A guided vehicle finds its way by a bar-shaped sensor that hangs close over a magnetic tape. The sensor needs a holder under the front ledge.

Datum: the ledge's flat underside, 96 mm above the floor, on the vehicle's centre line.
- Two M10 screws go up through the 4 mm ledge into a tapped plate above it, 130 mm to each side.
- The sensor measures 200 × 45 × 20 mm and weighs 0.3 kg. Its upright mounting face lies 23 mm behind the row of M10 screws, and its body points rearward from there.
- Two M5 screws, 170 mm apart and 38 mm below the datum, enter from the sensor's side. A fitter must be able to change the sensor without reaching behind the holder.
- The sensor's lower edge is 66 mm below the datum; nothing may hang lower.
- 80 a year, used indoors over a floor with small ridges.

The load is tiny, so stiffness and easy fitting decide. One angle of 3 mm aluminium sheet, EN AW-5754 H111, 300 mm long, joins a level face to an upright one with a single bend.

Mild steel would be wrong here: the leg lies flat against a magnetic sensor, where steel draws off part of the tape's field, and can keep some magnetism that falsifies the reading. For the same reason the M5 nuts and screws are of stainless steel A2. Aluminium is stiff enough: ten times the sensor's weight, 30 N at 38 mm, bends the leg by 30 × 38³ / (3 × 70 000 × 675) = 0.01 mm.

The level flange is 41 mm deep and has two 11 mm holes for the M10 screws, which give a little room to line the sensor up with the tape. A washer under each screw's head keeps it from sinking into the soft sheet. The upright leg is 54 mm high. It ends 12 mm above the sensor's lower edge, so the holder never meets a ridge first.

Two 6.4 mm holes in the leg take pressed-in M5 nuts. They stay put when the sensor is unscrewed from its own side.

Laser cutting and one fold suit this number without a tool. The bend's inside radius is 3 mm, one sheet thickness, which aluminium of this soft temper takes without cracks.

CAD program (FreeCAD, mm):

```python
"""Guide bracket, where it hangs in the vehicle: x forward from the vehicle's middle, z up from the floor. The brief's datum is at z = 96."""

import math

import FreeCAD as App
import Part
from FreeCAD import Vector

LENGTH = 2300
END_X = LENGTH / 2
SKIN_T = 3  # here aluminium EN AW-5754 H111: steel would disturb the magnetic sensor
SLOT_DEEP = 56
SLOT_X = END_X - SLOT_DEEP
LEDGE_Z = 100
LEDGE_T = 4
LEDGE_SCREWS = [(1120, s * y) for y in (130, 400, 620) for s in (1, -1)]
GUIDE_Z = 30
GUIDE_PITCH = 170
CLEAR = {3: 3.4, 4: 4.5, 5: 5.5, 6: 6.6, 8: 9, 10: 11, 12: 13.5, 14: 15.5, 16: 17.5, 20: 22, 24: 26}  # ISO 273 medium
CLINCH = {4: (5.4, 7.9, 2), 5: (6.4, 8.7, 2), 6: (8.7, 11, 4)}  # self-clinching nut: hole, body, height
CLINCH_HOLE = {d: size[0] for d, size in CLINCH.items()}


def pair(pitch, x=0, y=0):
    return [(x + pitch / 2, y), (x - pitch / 2, y)]


def folded_section(end_x, leg_x, top, bottom, thickness, y):
    """The section of a sheet with a ledge and a leg down, bent to an inside radius of one thickness."""
    bend_x, bend_z = leg_x + 2 * thickness, top - 2 * thickness

    def point(x, z):
        return Vector(x, y, z)

    def bend(radius):
        middle = radius * math.sqrt(0.5)
        return Part.Arc(
            point(bend_x, bend_z + radius),
            point(bend_x - middle, bend_z + middle),
            point(bend_x - radius, bend_z),
        ).toShape()

    ledge = Part.makePolygon([
        point(bend_x, top),
        point(end_x, top),
        point(end_x, top - thickness),
        point(bend_x, top - thickness),
    ])
    leg = Part.makePolygon([
        point(leg_x + thickness, bend_z),
        point(leg_x + thickness, bottom),
        point(leg_x, bottom),
        point(leg_x, bend_z),
    ])
    return Part.Face(Part.Wire(ledge.Edges + [bend(thickness)] + leg.Edges + [bend(2 * thickness)]))


GUIDE_LEG_X = SLOT_X + 3
GUIDE_SCREWS = pair(GUIDE_PITCH, 0, GUIDE_Z + 28)

top = LEDGE_Z - LEDGE_T
half_width = LEDGE_SCREWS[0][1] + 20
section = folded_section(LEDGE_SCREWS[0][0] + 18, GUIDE_LEG_X, top, GUIDE_Z + 12, SKIN_T, -half_width)
bracket = section.extrude(Vector(0, 2 * half_width, 0))

holes = [Part.makeCylinder(CLEAR[10] / 2, LEDGE_Z, Vector(x, y, 0)) for x, y in LEDGE_SCREWS[:2]]
holes += [
    Part.makeCylinder(CLINCH_HOLE[5] / 2, 3 * SKIN_T, Vector(GUIDE_LEG_X - SKIN_T, y, z), Vector(1, 0, 0))
    for y, z in GUIDE_SCREWS
]
for hole in holes:
    bracket = bracket.cut(hole)

result = bracket
Part.show(result)
```
